The tether of an inspection crawler swings sideways about one upright pin. Datum: mid-height of the forked plug body.

- Plug body: 29 mm high, with a 15 mm gap in the middle. A 6 mm bore runs through both lugs; at the top it opens to 11 mm for 2.5 mm.
- Between the lugs: a tongue 14.8 mm high with a bronze bush, bore about 6.07 mm, swinging ±45°.
- An M3 set screw in the lower lug, 11 mm below the datum, bears on the pin from the side.
- Pull: 200 N across the pin, through the tongue.
- Nothing may stand out above or below the body, where it would catch on laminate.
- Dusty surroundings. For service the pin comes out upward, and it may have stuck.
- Needed: 50 a year.

A headed pin drops in from above and can't fall through. The head is 10.8 mm across and 2.5 mm thick, so it fills the recess and lies flush. The 26.5 mm shank ends flush with the underside, and the set screw stops it from turning or rising.

The shank is 5.98 mm, which slides into the lugs and leaves about 0.1 mm in the bush. Taken as a point load in the middle of a 22 mm span, 200 N gives 200 × 22 / 4 / 21 = 52 MPa. Strength is ample; wear from grit decides the material. The pin is turned from 42CrMo4 bar that is already hardened and tempered, so no later heat treatment bends it, and then blackened.

A slot in the head, 1.5 mm wide and 1.2 mm deep, lets a screwdriver twist a stuck pin loose.

CAD program (CadQuery, mm):

```python
"""Swivel pin. It stands upright, with z = 0 at the underside of its head, 12 mm above the plug body's mid-height."""

import cadquery as cq

PIN_D = 6
BODY_HALF_H = 14.5
SWIVEL_HEAD_D = 11
SWIVEL_HEAD_T = 2.5
SWIVEL_SLOT = (1.5, 1.2)

SWIVEL_L = 2 * BODY_HALF_H - SWIVEL_HEAD_T

pin = (
    cq.Workplane("XY")
    .circle(SWIVEL_HEAD_D / 2 - 0.1)
    .extrude(SWIVEL_HEAD_T)
    .faces("<Z")
    .workplane()
    .circle(PIN_D / 2 - 0.01)
    .extrude(SWIVEL_L)
    .faces(">Z")
    .edges()
    .chamfer(0.3)
    .faces("<Z")
    .edges()
    .chamfer(0.4)
    .faces(">Z")
    .workplane()
    .rect(SWIVEL_SLOT[0], 2 * SWIVEL_HEAD_D)
    .cutBlind(-SWIVEL_SLOT[1])
)

result = pin
```
